Inside a cargo robot, a control board of 110 x 80 mm stands upright, its long edges level. It needs a shield against dropped screws and stray fingers, while its plugs stay free to be pulled. From the board's centre, four M3 pillars stand at ±50 and ±35 mm and end 12 mm in front of it; the plugs and an aerial jack stand in two rows along the long edges, 26 to 39 mm from the middle line and within 42 mm to either side, and the tallest rises 16.5 mm. The board is 1.6 mm thick, and 6 mm behind it is the aluminium tray that carries it, which ends 46 mm above the middle line. Filtered cooling air passes, and the hull shakes on rough ground, so screws in tapped holes are set with liquid threadlocker. 300 a year.

The tallest plug is higher than the pillars, so a plain rectangle cannot lie on them. The lower long side gets a notch 90 mm wide and 17 mm deep, and the upper row a window of 90 x 19 mm. That leaves at least 3 mm round both rows, and the plugs come out with the cover in place. What remains is a 46 mm band over the middle of the board, with a 10 mm arm to each pillar.

A flat sheet would guard only the board's face. A screw dropped from above could still fall into the 12 mm gap along the upper edge and short the board. So the sheet is bent back above the window into a lip, 110 mm long and 20 mm deep. From the cover's front to the tray it is 2 + 12 + 1.6 + 6 = 21.6 mm, so the lip ends 1.6 mm before the tray, and an M3 screw cannot pass. With its underside 46 mm above the middle line, it clears the plugs by 7 mm. The upper plugs must be pulled, and the aerial's lead unscrewed from its jack between them, before the cover comes off.

The sheet is 2 mm clear acrylic. It insulates, so touching a part on the board does no harm, and a mechanic can look the board over without undoing anything.

Acrylic cracks from sharp inner corners when shaken, so every corner has a 2 mm radius. The screw holes are 3.4 mm for M3, with some play so that tightening does not strain the arms. Liquid threadlocker cracks acrylic too, so these four screws go in without it, and have a dry nylon patch on their threads instead. The patch wears, so a screw that turns in freely is replaced.

It is laser-cut in one pass, bent over a hot wire and then annealed, since cutting and bending leave stresses that crack acrylic. It stays uncoated.

The part in build123d (millimetres); the model still lacks the screws with their nylon patch:

```python
"""Board cover. z = 0 is its face on the pillars, 12 mm in front of the board."""

from functools import cache
from build123d import *

SIDES = (1, -1)  # right, left
BOARD = (110, 80)
BOARD_HOLES = [(a * 50, b * 35) for a in SIDES for b in SIDES]
COVER_T = 2
COVER_NOTCH = (90, 17)
COVER_WINDOW, WINDOW_Y = (90, 19), 32.5
LIP_Y, LIP_BACK, BEND_R = 46, 18, 2  # height of the lip's underside, its reach behind the pillars' ends, inside radius of its bend


@cache
def make_board_cover():
    with BuildPart() as cover:
        with BuildSketch():
            with Locations((0, -BOARD[1] / 2)):
                Rectangle(BOARD[0], BOARD[1] / 2 + LIP_Y - BEND_R, align=(Align.CENTER, Align.MIN))
                Rectangle(COVER_NOTCH[0], 2 * COVER_NOTCH[1], mode=Mode.SUBTRACT)  # the plugs stay in reach
            fillet(vertices().filter_by(lambda v: v.Y < 0), 2)
            with Locations((0, WINDOW_Y)):  # and so do the upper ones
                RectangleRounded(*COVER_WINDOW, 2, mode=Mode.SUBTRACT)
            with Locations(*BOARD_HOLES):  # for M3 screws with a nylon patch; liquid threadlocker cracks acrylic
                Circle(3.4 / 2, mode=Mode.SUBTRACT)
        extrude(amount=COVER_T)
        with BuildSketch(Plane.YZ):  # the lip keeps dropped screws out of the gap
            with BuildLine():
                middle = LIP_Y + COVER_T / 2
                FilletPolyline((middle - 4, COVER_T / 2), (middle, COVER_T / 2), (middle, -LIP_BACK), radius=BEND_R + COVER_T / 2)
            trace(line_width=COVER_T)
        extrude(amount=BOARD[0] / 2, both=True)
        fillet(cover.edges().filter_by(Axis.Y).group_by(Axis.Z)[0], 2)
    return cover.part


result = make_board_cover()
```
